In a drone's spinning-disc sprayer, this piece brings liquid from a hose to the space round the motor's shaft without wetting the shaft.

Datum: the centre of the housing's lower rim, 63 mm across, on which it sits; z is down. The motor's face is flush there, with M3 threads at (±12.5, 0) and a 6 mm shaft running down through the middle. The housing has M3 threads at (0, ±21.5). The hose fitting screws in from above at (46, 0) with an M12 x 1.5 stud, 8 mm long.

A removable head closes the underside. Its plate lies at z = 14 on a 2 mm gasket to be squeezed to 1.6, and its outlet is an 18.4 mm hole round the shaft, 16 mm deep. The head's screws pass through your part into the housing; one small extra screw holds it at (32, 0). Flow is 15 L/min of pesticide or fertiliser. 40,000 a year.

Pesticide and fertiliser suggest polypropylene; glass filling keeps the sealing rim flat. I mould the piece as an upturned channel with a 3 mm roof and walls that thin with the draft from 3.1 mm at the roof to 2.6 mm at the rim, in a drop shape that joins the 63 mm ring to the hose's lobe.

A tube in the middle surrounds the shaft and hangs 28 mm down into the head's outlet, so the liquid leaves outside it. It clears the shaft by at least 0.7 mm. The annulus left in the outlet is about 145 mm2, so 15 L/min passes at 1.7 m/s.

Bosses for the head's screws end at z = 14, while the rim ends 1.6 mm higher. The bosses therefore meet the head first and set the gasket's squeeze. The motor's screws pass through the roof and need sealing washers. A 17 mm boss gives the fitting enough wall for its thread, which is tapped after moulding. All else draws straight, without slides.

CAD program (FreeCAD, mm):

```python
"""Feed ring. Leads the liquid from the hose round a tube that keeps it off the shaft. Here z is up, and the brief's datum lies at z = -222."""

import math
import FreeCAD as App
import Part
from FreeCAD import Vector

STALK_LOW = -222
RING_LOW = -236
STEM_X = 46
STALK_SCREW_R = 21.5


def tan(angle):
    return math.tan(math.radians(angle))


def belt(z, *circles):
    """The outline of a belt laid round two circles (x, radius), the larger one first."""
    (x0, r0), (x1, r1) = circles
    angle = math.degrees(math.acos((r0 - r1) / (x1 - x0)))
    up = Vector(0, 0, 1)
    small = Part.makeCircle(r1, Vector(x1, 0, z), up, -angle, angle)
    large = Part.makeCircle(r0, Vector(x0, 0, z), up, angle, 360 - angle)
    small_start, small_end = small.valueAt(small.FirstParameter), small.valueAt(small.LastParameter)
    large_start, large_end = large.valueAt(large.FirstParameter), large.valueAt(large.LastParameter)
    return Part.Wire([
        small,
        Part.makeLine(small_end, large_start),
        large,
        Part.makeLine(large_end, small_start),
    ])


def feed_plan(z, wall=0.0):
    return belt(z, (0, 31.5 - wall), (STEM_X, 10.2 - wall))


def feed_block(wall, z0, z1, draft):
    """The feed plan drawn from height z0 to z1, narrowing by the draft angle."""
    inset = abs(z1 - z0) * tan(draft)
    return Part.makeLoft([feed_plan(z0, wall), feed_plan(z1, wall + inset)], True, True)


def discs(d, z0, z1, draft, *places):
    """Round pegs from height z0 to z1, narrowing by the draft angle."""
    height = abs(z1 - z0)
    way = Vector(0, 0, math.copysign(1, z1 - z0))
    return [Part.makeCone(d / 2, d / 2 - height * tan(draft), height, Vector(x, y, z0), way)
            for x, y in places or [(0, 0)]]


def drilled(at, along, d, depth, **more):
    return dict(at=Vector(*at), along=Vector(*along).normalize(), d=d, depth=depth, **more)


def drill(shape, plan):
    """Cuts a list of drilled and tapped holes."""
    for h in plan:
        r, at, along = h["d"] / 2, h["at"], h["along"]
        start = at - along
        shape = shape.cut(Part.makeCylinder(r, h["depth"] + 1, start, along))
        shape = shape.cut(Part.makeCone(r, 0, r / tan(59), at + along * h["depth"], along))
        if "tap" in h:
            shape = shape.cut(Part.makeCylinder(h["tap"] / 2, h["tap_depth"] + 1, start, along))
    return shape


SIDES = (1, -1)
STALK_SCREWS = [(0, side * STALK_SCREW_R) for side in SIDES]
SPRAY_MOTOR_SCREWS = [(side * 12.5, 0) for side in SIDES]
LOBE_SCREW = (32, 0)
FEED_STUD = 8
FEED_THREAD = [drilled((STEM_X, 0, STALK_LOW), (0, 0, -1), 10.5, 14, tap=12, tap_depth=12, pitch=1.5)]
HEAD_GASKET_GAP = 1.6

machined = True

rim = RING_LOW + HEAD_GASKET_GAP
p = feed_block(0, STALK_LOW, rim, 1.5)
p = p.cut(feed_block(2.9, rim, STALK_LOW - 3, 1.5))

pads = discs(12.6, STALK_LOW - 2, RING_LOW - 14, 1)
pads += discs(7.6, STALK_LOW - 2, RING_LOW, 1, *STALK_SCREWS)
pads += discs(5.6, STALK_LOW - 2, RING_LOW, 1, LOBE_SCREW)
pads += discs(17, STALK_LOW - 2, STALK_LOW - FEED_STUD, 2, (STEM_X, 0))
p = p.multiFuse(pads).removeSplitter()

pockets = discs(8.4, RING_LOW - 14, STALK_LOW, 1)
pockets += discs(10.4, STALK_LOW - FEED_STUD, STALK_LOW, 0.6, (STEM_X, 0))
pockets += discs(3.6, RING_LOW, STALK_LOW, 0.55, *STALK_SCREWS)
pockets += discs(3.5, RING_LOW, STALK_LOW, 0.55, *SPRAY_MOTOR_SCREWS)
pockets += discs(1.8, RING_LOW, RING_LOW + 11, 0.55, LOBE_SCREW)
for pocket in pockets:
    p = p.cut(pocket)

if machined:
    p = drill(p, FEED_THREAD)

result = p.removeSplitter()
Part.show(result)
```
